- Connects a sloping foam tail panel to the tail boom of a 1,300 g plane; the panel must be removable.
- Datum: boom centreline, at the middle of the socket.
- Socket in the boom: 24.06 × 3.5 mm at its inner end, 5 mm out. It widens by 0.7° a side to its mouth at 16.7 mm.
- An M2 screw crosses the socket vertically, 11.5 mm out.
- Boom side: 17.8 mm out, closing by 3.5° toward the rear.
- The panel turns up to 35° at 29.5 mm out. Its root is 141 mm long and about 17 mm thick.
- Panel spar: 3 mm carbon rod, starting 31 mm out and 3 mm aft, rising with the panel and leaning 20° forward.
- The panel is steamed round this piece at about 140 °C.
- Load: 9 N across the panel, 0.9 N·m at the socket's mouth.
- 6,000 a year.

Steam at 140 °C decides the material: ASA would soften, while glass-filled nylon keeps its shape and is stiff as well. It is injection-moulded.

A tongue of 23.8 × 3.4 mm enters the socket. At the mouth it has grown to 3.7 mm thick and its section modulus is about 54 mm³, so 0.9 N·m gives 17 MPa. Its sides taper by 0.7° like the socket's, and its tip is chamfered, so it slides in freely and fits closely only at the end. The 2.2 mm screw hole is drilled.

A cheek 1.2 mm thick and 100 mm long lies against the boom and covers most of the foam's end. Beyond it a tang follows the panel's bend, 3 mm thick on the level, where it sees about 25 MPa, and 2 mm on the slope. The highest stress, about 37 MPa, lies where the slope begins. Three holes of about 3 mm let the foam grow through and lock it. The outer of the two front holes lies 9 mm ahead of the datum (y = 705), which leaves 1.4 mm of nylon in front of it. Only 1.5 mm further forward it would break through the tang's front edge by 0.1 mm and leave feather edges there.

The tang ends in a sleeve, 6 mm outside, that holds the carbon rod over 22 mm. The bending passes there from rod to nylon, not through the foam.

The model, in CadQuery:

```python
"""Tail root left: x outward from the boom's centreline, y aft, z up; the brief's datum lies at y = 714.

On the panel, s runs up the slope from the bend and n out of the upper face.
"""

import math
import cadquery as cq

DRAFT = 1
TAIL_ANGLE = 35
TAIL_BEND_X = 29.5
TAIL_FOIL = [(0.01, 0.28, 0.28), (0.04, 0.54, 0.54), (0.1, 0.78, 0.78), (0.2, 0.95, 0.95), (0.33, 1, 1),
             (0.5, 0.84, 0.84), (0.68, 0.56, 0.56), (0.85, 0.26, 0.26), (1, 0, 0)]
TAIL_EDGE = 3.1  # thickness of the trailing edge
TAIL_SEAT = ((636, 22.6), (777.5, 13.9), 8.1)  # y and x of its ends on the boom, half thickness there
CHEEK_Y, CHEEK_T = (657, 757), 1.2
BASE_Y, BASE_TONGUE = 714, (24, 3.6, 5.5)  # width, thickness, inner end x
TAIL_SCREW_X = 11.5
LEAD_IN = 0.8
TAIL_SCREW_HOLE = 2.2
TAIL_SPAR_ENDS = ((2, 717, 0), (186, 649, 0))
TANG_T, TANG_KEYS, TANG_KEY = (3, 2), [(8, 705.5), (16.5, 705), (19, 720)], 3  # level and sloping part; s and y of the holes that key the foam
SPAR_SLEEVE = (6, 3.1, 22)  # outside, bore, depth


def foil(place, lead, trail, height, depth, edge, shape):
    """An aerofoil; place turns (y, height) into a point."""
    def point(share, off):
        return cq.Vector(*place(lead + (trail - lead) * share, off))

    upper = [point(c, height * u + edge / 2 * c) for c, u, _ in shape]
    lower = [point(c, -depth * d - edge / 2 * c) for c, _, d in shape]
    steps = [c ** 0.5 for c, _, _ in shape]
    skin = cq.Edge.makeSpline(upper[::-1] + [point(0, 0)] + lower,
                              parameters=[1 - s for s in steps[::-1]] + [1] + [1 + s for s in steps])
    return cq.Wire.assembleEdges([skin, cq.Edge.makeLine(lower[-1], upper[-1])])


def on_panel(s, y, n=0):
    return PANEL.toWorldCoords((s, y, n))


def seat_x(y):
    (y0, x0), (y1, x1), _ = TAIL_SEAT
    return x0 + (x1 - x0) * (y - y0) / (y1 - y0)


def seat_foil(out, grow=0):
    """The tail's root aerofoil, a distance out from its seat on the boom."""
    (y0, _), (y1, _), half = TAIL_SEAT
    return foil(lambda y, z: (seat_x(y) + out, y, z), y0 - grow, y1 + grow, half + grow, half + grow,
                TAIL_EDGE + 2 * grow, TAIL_FOIL)


def cone(at, way, d, length, taper=DRAFT):
    """A drafted pin that is d across at its foot."""
    if not taper:
        return cq.Solid.makeCylinder(d / 2, length, at, way)
    return cq.Solid.makeCone(d / 2, d / 2 - length * math.tan(math.radians(taper)), length, at, way)


def beyond(plane):
    """A block that fills the space on the plane's upper side."""
    return cq.Workplane(plane).box(200, 200, 200, centered=(True, True, False))


LEAN = math.radians(TAIL_ANGLE)
PANEL = cq.Plane(origin=(TAIL_BEND_X, 0, 0), xDir=(math.cos(LEAN), 0, math.sin(LEAN)),
                 normal=(-math.sin(LEAN), 0, math.cos(LEAN)))
TAIL_SPAR_FROM, TAIL_SPAR_TO = (on_panel(*p) for p in TAIL_SPAR_ENDS)
TAIL_SPAR_WAY = (TAIL_SPAR_TO - TAIL_SPAR_FROM).normalized()
CHEEK_MIDDLE = cq.Plane(origin=(seat_x(BASE_Y) + CHEEK_T / 2, BASE_Y, 0), xDir=(0, 0, 1),
                        normal=(1, seat_x(0) - seat_x(1), 0))
SLEEVE_MOUTH = cq.Plane(origin=(TAIL_SPAR_FROM + TAIL_SPAR_WAY * SPAR_SLEEVE[2]).toTuple(), xDir=PANEL.zDir.toTuple(),
                        normal=TAIL_SPAR_WAY.toTuple())


def cheek_block():
    y0, y1 = CHEEK_Y
    return (
        cq.Workplane("XY")
        .polyline([(seat_x(y0), y0), (seat_x(y0) + CHEEK_T, y0), (seat_x(y1) + CHEEK_T, y1), (seat_x(y1), y1)])
        .close()
        .extrude(15, taper=0.6)
        .mirror("XY", union=True)
    )


def root_tang():
    """The tail root's tang, which follows the panel's bend inside the foam and ends in a sleeve for the spar."""
    (level, slope), half = (t / 2 for t in TANG_T), BASE_TONGUE[0] / 2 - 0.1
    across, _, depth = SPAR_SLEEVE

    def corner(n):
        return TAIL_BEND_X + (math.copysign(level, n) * math.cos(LEAN) - n) / math.sin(LEAN), math.copysign(level, n)

    start, (top, bottom) = seat_x(BASE_Y + half), (on_panel(2 * depth, 0, n) for n in (slope, -slope))
    side = [(start, -level), corner(-slope), (bottom.x, bottom.z), (top.x, top.z), corner(slope), (start, level)]
    tang = (
        cq.Workplane("XZ", origin=(0, BASE_Y, 0))
        .polyline(side).close()
        .extrude(half, both=True)
        .union(cq.Workplane(obj=cone(TAIL_SPAR_FROM, TAIL_SPAR_WAY, across, 2 * depth, 0)))
        .union(cq.Workplane("XY", origin=TAIL_SPAR_FROM.toTuple()).sphere(across / 2 - 0.05))
        .cut(beyond(SLEEVE_MOUTH))
        .intersect(beyond(CHEEK_MIDDLE))
    )
    for s, y in TANG_KEYS:
        tang = tang.cut(cone(on_panel(s, y) + cq.Vector(0, 0, 5), cq.Vector(0, 0, -1), TANG_KEY + 0.2, 10))
    return tang


def tail_screw_hole(side):
    return cone(cq.Vector(side * TAIL_SCREW_X, BASE_Y, -5), cq.Vector(0, 0, 1), TAIL_SCREW_HOLE, 15, 0)


def tail_root_blank():
    """A cheek with a tongue for the boom's socket on one side, and the panel's tang on the other."""
    width, thick, inner = BASE_TONGUE
    length = TAIL_BEND_X - inner
    spread = 2 * length * math.tan(math.radians(0.7))
    tongue = (
        cq.Workplane("YZ", origin=(inner, BASE_Y, 0))
        .rect(width - 0.2, thick - 0.2)
        .workplane(offset=length)
        .rect(width - 0.2 + spread, thick - 0.2 + spread)
        .loft(ruled=True)
        .cut(beyond(CHEEK_MIDDLE))
    )
    cheek = cq.Solid.makeLoft([seat_foil(-0.5, 0.4), seat_foil(CHEEK_T + 0.5, 0.15)], True)
    return (
        cq.Workplane(obj=cheek)
        .intersect(cheek_block())
        .union(tongue)
        .faces("<X").edges().chamfer(LEAD_IN)
        .union(root_tang())
    )


def make_tail_root_left():
    return (
        tail_root_blank()
        .cut(tail_screw_hole(1))
        .cut(cone(TAIL_SPAR_FROM, TAIL_SPAR_WAY, *SPAR_SLEEVE[1:], 0))
    )


result = make_tail_root_left()
```
